Where a locker's upright posts lean over into its sloping head, and again where the slope meets the flat roof, the frame turns by 45 degrees. Design the cross member for these corners; it also joins the frame's left and right sides.

- Two bars end on it at each side, their centres 210 mm left and right of the middle. Each has a 30 by 30 end face with an M8 thread on its axis.
- The planes of the two end faces meet at 45 degrees, on a line 30 mm from the bars' inner edges.
- The cabinet is 450 wide; a bought cap 2 mm thick closes each end.
- The assembled head slides sideways onto screws already standing in the posts, and these are tightened afterwards. The screws have button heads, 14 across and 4.4 high, with a 5 mm key.
- Load: about 15 kg of head, and a 200 N slap.
- The outside is in view and within reach of hands.
- 80 a year.

The two planes and the 30 mm bars describe a 45-degree sector between radii of 30 and 60 mm. That is a stock curved profile in anodised 6063-T6, so I saw it to 446 mm, which leaves 2 mm per end for the caps. The round outside has no edge for hands except at the key holes, where I have it broken.

Each flat face has an 8 mm T-slot along its whole length. The room inside is 16.5 wide and 6.9 high, so a 14 mm screw head slides along it while the shank passes the mouth. That lets the finished head go on sideways over the posts' screws.

Once in place the heads are buried, so four 6 mm holes, two from each slot at 210 mm from the middle, run out through the curved face. A 5 mm key reaches every screw through them. The price is four small holes in view. They leave the round face aslant, so as drilled each mouth is about 8.5 mm long with a sharp lip of 37 degrees, and it nicks the beam's long edge by 0.6 mm where the next bar begins. Such edges can cut a hand, so I have all four mouths deburred with their nicks, and the edges broken by 0.5 mm on both faces. That turns the lip into two blunt corners of about 108 degrees, and makes the mouth about 9 mm long and the nick 1.1 mm deep. It is done before the beam is fitted, while a tool still reaches the nicks.

CAD program (CadQuery, mm):

```python
"""Curved beam. Profile R30/60, 45 degrees. The heads of the bars' screws lie in its slots.

Drawn upright: z runs from side to side, from the beam's middle, on the line where the planes of the bars' end faces meet.
"""

import math

import cadquery as cq

LOCKER_W = 450
POST = 30
SLOT_8 = (8.2, 2.1, 16.5, 4.75, 9)  # profile 30: opening, lip, room, depth of the room's sides, depth
POST_X = (LOCKER_W - POST) / 2
BEND_IN = 30
CAP_T = 2


def both(size):
    return (-size, size)


def polar(radius, angle):
    return (radius * math.cos(math.radians(angle)), radius * math.sin(math.radians(angle)))


def slot_section(slot):
    """A T-slot that opens on y = 0 and lies below it."""
    opening, lip, room, side, deep = slot
    half = [(opening / 2, 0), (opening / 2, -lip), (room / 2, -lip), (room / 2, -side), (room / 2 - deep + side, -deep)]
    return half + [(-x, y) for x, y in half[::-1]]


BEAM_MID, BEAM_L, BEAM_CORE, KEY_HOLE = BEND_IN + POST / 2, LOCKER_W - 2 * CAP_T, 5, 6
BEAM_FACES = [
    cq.Plane(origin=(BEAM_MID, 0, 0), xDir=(-1, 0, 0), normal=(0, 0, 1)),
    cq.Plane(origin=(*polar(BEAM_MID, 45), 0), xDir=(*polar(1, 45), 0), normal=(0, 0, 1)),
]  # each slot's mouth; y points out of it


beam = (
    cq.Workplane("XY")
    .moveTo(BEND_IN, 0)
    .lineTo(BEND_IN + POST, 0)
    .threePointArc(polar(BEND_IN + POST, 22.5), polar(BEND_IN + POST, 45))
    .lineTo(*polar(BEND_IN, 45))
    .threePointArc(polar(BEND_IN, 22.5), (BEND_IN, 0))
    .close()
    .extrude(BEAM_L / 2, both=True)
)

for face in BEAM_FACES:
    beam = beam.cut(cq.Workplane(face).polyline(slot_section(SLOT_8)).close().extrude(BEAM_L / 2, both=True))

hollows = (
    cq.Workplane(cq.Plane(origin=(0, 0, 0), xDir=(*polar(1, 22.5), 0), normal=(0, 0, 1)))
    .moveTo(BEND_IN + 6, 0)
    .circle(BEAM_CORE / 2)
    .moveTo(BEND_IN + 20, 0)
    .slot2D(15, 12)
    .extrude(BEAM_L / 2, both=True)
)
beam = beam.cut(hollows)

for face in BEAM_FACES:  # holes for the key. Their mouths and nicks are deburred and broken by 0.5, too small to draw
    key_holes = (
        cq.Workplane(cq.Plane(origin=face.origin, xDir=face.xDir, normal=face.yDir * -1))
        .pushPoints([(0, z) for z in both(POST_X)])
        .circle(KEY_HOLE / 2)
        .extrude(BEAM_MID)
    )
    beam = beam.cut(key_holes)

result = beam
```
